A floor squeegee has a soft front wiper, 3 mm thick, that must be held evenly against the hollow front edge of its aluminium body. Design the piece that clamps it; 600 a year.

The body's edge is an arc of 763 mm radius, 20 mm high, from 30 to 50 mm above the floor. The wiper lies on the inside of that arc and reaches 25.5° to each side of the middle. The body has M4 threads at 4.5° and 16.5° on each side, 40 mm above the floor.

The wiper drags with up to 70 N, mostly pushing it onto the body. It stands in dirty water and detergent. Staff wipe along it with bare hands, and take it off when the wiper is worn.

The wiper is already pushed onto the body when the robot drives, so the clamp only has to keep it there without ripples. A thin strap does that: stainless 304, 1.5 mm thick, laser-cut and then rolled to the wiper's inner face, 758.5 mm on its hollow side. Rolled to shape, it lies along the wiper between the screws and keeps it from bulging, but it squeezes only near them, to about 50 mm on each side.

It is as high as the body's edge, 20 mm, so nothing hangs down to catch litter and the wiper bends freely below. Four 4.5 mm holes match the threads. The longest stretch between screws is 12°, about 159 mm, and 73 mm runs on past the last one. At 22° to each side it stops short of the wiper's ends, which stay soft.

Both faces' outer edges are broken 0.3 mm and brushed, because hands run along them. That break alone would leave the four corners square, and a hand that wipes past the strap's end would meet a sharp point there, so they are rounded to 5 mm in the laser cut.

The part in FreeCAD (millimetres):

```python
"""Front strap."""

import math
import FreeCAD as App
import Part
from FreeCAD import Vector

CLEAR = {3: 3.4, 4: 4.5, 5: 5.5, 6: 6.6, 8: 9}


def sin(a):
    return math.sin(math.radians(a))


def cos(a):
    return math.cos(math.radians(a))


def cut_out(places, size, deep=16):
    """Round openings through a shell."""
    opening = Part.makeCylinder(size / 2, 2 * deep, Vector(0, 0, -deep))
    return [opening.transformed(place.toMatrix()) for place in places]


EDGE_BREAK = 0.3  # brushed onto cut pieces that a hand meets and that are too long for the tumbler
FRONT_R = 763
FRONT_APEX = 356
STRAP_TURN = 22
BLADE_HIGH = 50
BODY_Z = 30
FRONT_BLADE_T = 3
BAND_T = 1.5
STRAP_SCREWS = (-16.5, -4.5, 4.5, 16.5)
STRAP_CORNER = 5  # a hand that wipes past the strap's end meets no point


def break_outline(piece, size):
    """Takes the corner off the cut outline, on both broad faces."""
    broad = sorted(piece.Faces, key=lambda f: f.Area)[-2:]
    return piece.makeChamfer(size, [edge for face in broad for edge in face.OuterWire.Edges])


FRONT_Y = FRONT_APEX - FRONT_R


def on_arc(r, turn, z, middle):
    """The upright plane that touches the arc there: z points aft."""
    rotation = App.Rotation(Vector(-cos(turn), sin(turn), 0), Vector(0, 0, 1), Vector(sin(turn), cos(turn), 0), "ZXY")
    return App.Placement(Vector(r * sin(turn), middle + r * cos(turn), z), rotation)


SCREW_Z = (BODY_Z + BLADE_HIGH) / 2
STRAP_SPOTS = [on_arc(FRONT_R - FRONT_BLADE_T - BAND_T, t, SCREW_Z, FRONT_Y) for t in STRAP_SCREWS]


def arc_strip(r, t, turns, low, high, middle):
    corners = [(r, low), (r + t, low), (r + t, high), (r, high), (r, low)]
    section = Part.makePolygon([on_arc(radius, turns[1], z, middle).Base for radius, z in corners])
    return Part.Face(section).revolve(Vector(0, middle, 0), Vector(0, 0, 1), turns[1] - turns[0])


strap = arc_strip(FRONT_R - FRONT_BLADE_T - BAND_T, BAND_T, (-STRAP_TURN, STRAP_TURN), BODY_Z, BLADE_HIGH, FRONT_Y)
# the shortest edges run through the sheet at its corners
strap = strap.makeFillet(STRAP_CORNER, sorted(strap.Edges, key=lambda e: e.Length)[:4])
strap = strap.cut(cut_out(STRAP_SPOTS, CLEAR[4], deep=8))
strap = break_outline(strap, EDGE_BREAK)

result = strap
Part.show(result)
```
